Between the slewing bearing and the turret of an inspection robot we need a rotating connection that also gives the deck's seal a surface to run on.

Heights are from the floor. The bearing's inner ring has a 132 mm bore, and its top face is at 362 mm. The turret plate's underside is at 377 mm. Eight M5 screws on a 144 mm circle, the first at 22.5°, come up through the ring and thread into the plate. A lip seal for a 160 mm shaft sits from 370 to 376 mm; your part is lowered into it from above. Cables and an air hose pass up the middle and need at least 120 mm.

The arm tips the joint with about 40 N m. It turns ±170° at 16.5°/s. Build rate: 30 a year.

This is a ring clamped between bearing and turret, so it works mostly in compression. Aluminium 6061 is strong enough. The seal passes at only 80 mm × 0.288 rad/s = 23 mm/s and never turns continuously, so I don't add a steel sleeve.

The body is 15 mm high and 160 mm across, which suits the seal directly. Below it a spigot of 131.96 mm reaches 3 mm into the bearing's bore and centres the hub, and so the seal's surface, with 0.04 mm of play. The 128 mm bore leaves the middle open for cables and hose.

Eight 5.5 mm holes let the M5 screws pass, so one set of screws clamps ring, hub and plate together. The lower outer edge has a 0.8 mm chamfer, because it enters the seal's lip first.

I turn it from tube in two set-ups, since a solid blank would mostly become chips, and drill the holes in a jig.

The model, in build123d:

```python
"""Slew hub."""

import math
from build123d import *

TURRET_PLATE = (377, 384)
SLEW_BEARING = (347, 362)
CLEARANCE = {2: 2.4, 2.5: 2.9, 3: 3.4, 4: 4.5, 5: 5.5, 6: 6.6, 8: 9}


def polar(r, angle, centre=(0, 0)):
    return centre[0] + r * math.cos(math.radians(angle)), centre[1] + r * math.sin(math.radians(angle))


def ring(d, count, start=0, centre=(0, 0)):
    return [polar(d / 2, start + k * 360 / count, centre) for k in range(count)]


SLEW_INNER = ring(144, 8, 22.5)


def turned(*points, at=Location(), mode=Mode.ADD):
    """Revolves a half section about z. A point is (r, z), or (r, z, c) for a corner with a chamfer c."""
    section = []
    for before, p, after in zip(points[-1:] + points[:-1], points, points[1:] + points[:1]):
        corner = Vector(p[0], 0, p[1])
        section += [corner + (Vector(q[0], 0, q[1]) - corner).normalized() * p[2] for q in (before, after)] if len(p) > 2 else [corner]
    add(at * Solid.revolve(Face(Wire.make_polygon(section)), 360, Axis.Z), mode=mode)


def on(z, points):
    return [Pos(x, y, z) for x, y in points]


HOLES = []


def sunk_shape(places, *section, kind="plain"):
    HOLES.extend((kind, p, section) for p in places)
    cutter = Solid.revolve(Face(Wire.make_polygon([(r, 0, z) for r, z in ((0, 0), *section, (0, section[-1][1]))])), 360, Axis.Z)
    add([p * cutter for p in places], mode=Mode.SUBTRACT)


def drilled(places, d, depth):
    sunk_shape(places, (d / 2, 0), (d / 2, -depth))


def cleared(places, m, depth):
    drilled(places, CLEARANCE[m], depth)


with BuildPart() as hub:
    turned((64, SLEW_BEARING[1] - 3), (65.98, SLEW_BEARING[1] - 3, 0.4), (65.98, SLEW_BEARING[1]), (80, SLEW_BEARING[1], 0.8), (80, TURRET_PLATE[0], 0.5), (64, TURRET_PLATE[0], 0.5))
    cleared(on(TURRET_PLATE[0], SLEW_INNER), 5, 15)

result = hub.part
```
